This lower housing of a solenoid gas valve seals on a flow block, holds the plunger's two flat springs and carries a guide tube and the coil. From the valve's axis and the block's top face, the block has four M4 threads at ±13.5 mm both ways and a 28 x 2 mm O-ring lies on it; the springs, 25.78 mm across, lie between 7 and 21.4 mm up, clamped from below by an M27 x 0.75 ring, and their arms lift 1.1 mm with a 17.7 mm armature; at 24.5 mm stand a 20 mm tube with a 0.8 mm wall and a magnetic washer, recessed 23 mm wide and 2.2 mm deep; and the coil's 6 mm spout, 17 mm out at 160° to the flow, reaches down to 23 mm. Dry gas at 5 bar, 10 bar in proof tests, fills it at -10 to 60 °C without rust; 3,000 a year, removable with hand tools.

316L welds well, does not rust and is not magnetic, so the base draws no flux from the washer on it. It is turned from a sawn slug.

- **Flange:** 45 mm across and 10 mm thick, with a recess 1.5 mm deep that squeezes the O-ring by a quarter. At 10 bar the gas lifts it with 1 MPa x 794 mm² = 794 N, about 200 N per M4 screw.
- **Neck:** at 31 mm it just clears the 7 mm screw heads.
- **Bore:** 25.8 mm centres both springs with 0.02 mm of play. The upper rim stops on a shoulder at 21.4 mm, and a chamber 1.4 mm high above it clears the lifting arms. An 18.8 mm throat passes the armature.
- **Lip:** about 1 mm thick and 1.5 mm high round the tube, so the weld heats two similar walls.
- **Notch:** 1.8 mm deep in the neck's rim, it takes the spout and stops the coil turning.

The part in build123d (millimetres):

```python
"""Valve base."""

from build123d import *

TAP_DRILL = {3: 2.5, 4: 3.3, 5: 4.2, 8: 7, 27: 26.2}
CLEAR = {3: 3.4, 4: 4.5, 5: 5.5}
EDGE = 0.3
FACE_SEAL_D, FACE_SEAL_L = 31.8, 1.5  # the recess grips its ring's outside
BASE_D, BASE_T, NECK_D, NECK_Z = 45, 10, 31, 24.5
BASE_SCREWS = [(x, y) for x in (-13.5, 13.5) for y in (-13.5, 13.5)]
LEAF_Z = 7
LEAF_GAP = 14
LEAF_T = 0.2
LEAF_BORE = 25.8
ARMATURE_Z = LEAF_Z + LEAF_GAP + 2 * LEAF_T
CHAMBER_D, CHAMBER_Z, THROAT_D, LIP_D, LIP_H = 23.8, 22.8, 18.8, 22, 1.5
RING_THREAD = 27
UNDERCUT_D, UNDERCUT_Z, UNDERCUT_L = 27.2, 5, 1.2
TUBE_D = 20
WELD_PLAY = 0.05
CAN_BORE = 41
LEAD_R, LEAD_NOTCH, LEAD_ANGLE, NECK_NOTCH_L = 17, 6.2, 160, 1.8
UP = (Align.CENTER, Align.CENTER, Align.MIN)


def section(*points):
    """Half section of a round piece, as (diameter, z) points."""
    with BuildSketch(Plane.XZ) as half:
        with BuildLine():
            Polyline([(d / 2, z) for d, z in points], close=True)
        make_face()
    return half.sketch


BASE_FLANGE = [(BASE_D - 2 * EDGE, 0), (BASE_D, EDGE)]
BASE_NECK = [(LIP_D, NECK_Z + LIP_H), (LIP_D, NECK_Z), (NECK_D - 2 * EDGE, NECK_Z), (NECK_D, NECK_Z - EDGE),
             (NECK_D, BASE_T), (BASE_D - 2 * EDGE, BASE_T), (BASE_D, BASE_T - EDGE)]
BASE_RECESS = [(FACE_SEAL_D, 0), (FACE_SEAL_D, FACE_SEAL_L)]
BASE_CHAMBER = [(TAP_DRILL[RING_THREAD], FACE_SEAL_L), (TAP_DRILL[RING_THREAD], UNDERCUT_Z + UNDERCUT_L),
                (LEAF_BORE, UNDERCUT_Z + UNDERCUT_L), (LEAF_BORE, ARMATURE_Z), (CHAMBER_D, ARMATURE_Z), (CHAMBER_D, CHAMBER_Z),
                (THROAT_D, CHAMBER_Z)]
BASE_SOCKET = [(TUBE_D + WELD_PLAY, NECK_Z + LIP_H), (TUBE_D + WELD_PLAY, NECK_Z), (THROAT_D, NECK_Z)]


def lead_notch():
    with BuildSketch() as notch:
        SlotCenterPoint((CAN_BORE / 2, 0), (LEAD_R, 0), LEAD_NOTCH)
    return notch.sketch


with BuildPart() as base:
    revolve(section(*BASE_FLANGE, *BASE_NECK[::-1], *BASE_SOCKET, *BASE_CHAMBER[::-1], *BASE_RECESS[::-1]), Axis.Z)
    Cylinder(RING_THREAD / 2, UNDERCUT_Z, align=UP, mode=Mode.SUBTRACT)
    with Locations((0, 0, UNDERCUT_Z)):
        Cylinder(UNDERCUT_D / 2, UNDERCUT_L, align=UP, mode=Mode.SUBTRACT)
    with Locations(BASE_SCREWS):
        Hole(CLEAR[4] / 2)
    with BuildSketch(Plane.XY.offset(NECK_Z)):  # holds the coil's spout at 160° to the flow, which runs toward +x
        add(lead_notch(), rotation=LEAD_ANGLE)
    extrude(amount=-NECK_NOTCH_L, mode=Mode.SUBTRACT)

result = base.part
```
